A fingertip turns a toy controller on and off by moving this piece 3 mm sideways. Measured from the circuit board, the slide switch under it has its top at 6 mm and a lever 2.8 mm square that ends at 10 mm. The panel above has its underside at 12 mm and its top at 13.3 mm, with a window 7 mm along the travel and 6.9 mm across. Behind the panel is a pocket 15.2 mm along and 7.8 mm across. The window must stay closed in both positions, and the piece must stay captive. 300,000 a year are needed, for indoor use.

A plate behind the window does two jobs: it closes the opening and keeps the part in. It is 11 x 7.4 x 1.1 mm. With the travel at 1.5 mm either side of centre, its trailing edge still covers the window by 0.5 mm, and its leading edge stays 0.6 mm off the pocket's end. There is 0.3 mm between plate and panel.

The knob, 3.3 mm along the travel, keeps 0.35 mm from the window's ends, so the switch sets the stops. It rises 2.4 mm above the panel and has two grooves for grip.

Below, a square socket fits the lever with 0.1 mm play and has a lead-in, because it must find the lever blind at assembly. Its walls are about 1.1 mm thick. The part is moulded in ABS in a straight-pull tool, and the knob is hollowed from below to avoid a thick section.

The part in CadQuery (millimetres):

```python
"""Slider. Heights count from 15.5 mm below the circuit board's upper face (BOARD_TOP); the knob points up."""

import cadquery as cq

SIDES = (-1, 1)
BOARD_TOP = 15.5
PANEL_TOP = 28.8
PANEL_WALL = 1.3
KNOB_W, KNOB_H, KNOB_TOP, KNOB_GROOVE = 3.3, 6.2, 31.2, 0.55
PLATE_W, PLATE_H, PLATE_T, PLATE_TOP = 11, 7.4, 1.1, PANEL_TOP - PANEL_WALL - 0.3
SWITCH_H = 6
SWITCH_LEVER = 2.8
FORK_WALL, FORK_PLAY = 1.15, 0.1


def outline(width, height, r=0, inset=0):
    """A centred rectangle with corner radius r, drawn inset inside itself."""
    sketch = cq.Sketch().rect(width - 2 * inset, height - 2 * inset)
    if r:
        sketch = sketch.vertices().fillet(r - inset).reset()
    return sketch


def drafted(width, height, r, *levels):
    """A body of one outline through levels (inset, height)."""
    sections = [outline(width, height, r, inset).moved(cq.Location((0, 0, z))) for inset, z in levels]
    return cq.Workplane("XY").placeSketch(*sections).loft(ruled=True)


def fork_socket():
    size = SWITCH_LEVER + FORK_PLAY
    lever = drafted(size, size, 0, (-0.35, BOARD_TOP + SWITCH_H), (-0.05, BOARD_TOP + SWITCH_H + 0.5), (0, PLATE_TOP - PLATE_T))
    slot = drafted(1.2, size - 0.2, 0, (-0.05, PLATE_TOP - PLATE_T), (0, KNOB_TOP - 1.4))
    return lever.union(slot)


def make_slider():
    plate = drafted(PLATE_W, PLATE_H, 0.5, (0, PLATE_TOP - PLATE_T), (0.02, PLATE_TOP))
    knob = drafted(KNOB_W, KNOB_H, 0.45, (0, PLATE_TOP), (0.07, KNOB_TOP - 0.15), (0.2, KNOB_TOP))
    grooves = (
        cq.Workplane("XZ")
        .pushPoints([(s * KNOB_GROOVE, KNOB_TOP) for s in SIDES])
        .circle(KNOB_GROOVE / 2)
        .extrude((KNOB_H + 1) / 2, both=True)
    )
    size = SWITCH_LEVER + 2 * FORK_WALL
    fork = drafted(size, size, 0.6, (0, BOARD_TOP + SWITCH_H), (-0.08, PLATE_TOP - PLATE_T))
    return plate.union(knob).cut(grooves).union(fork).cut(fork_socket())


result = make_slider()
```
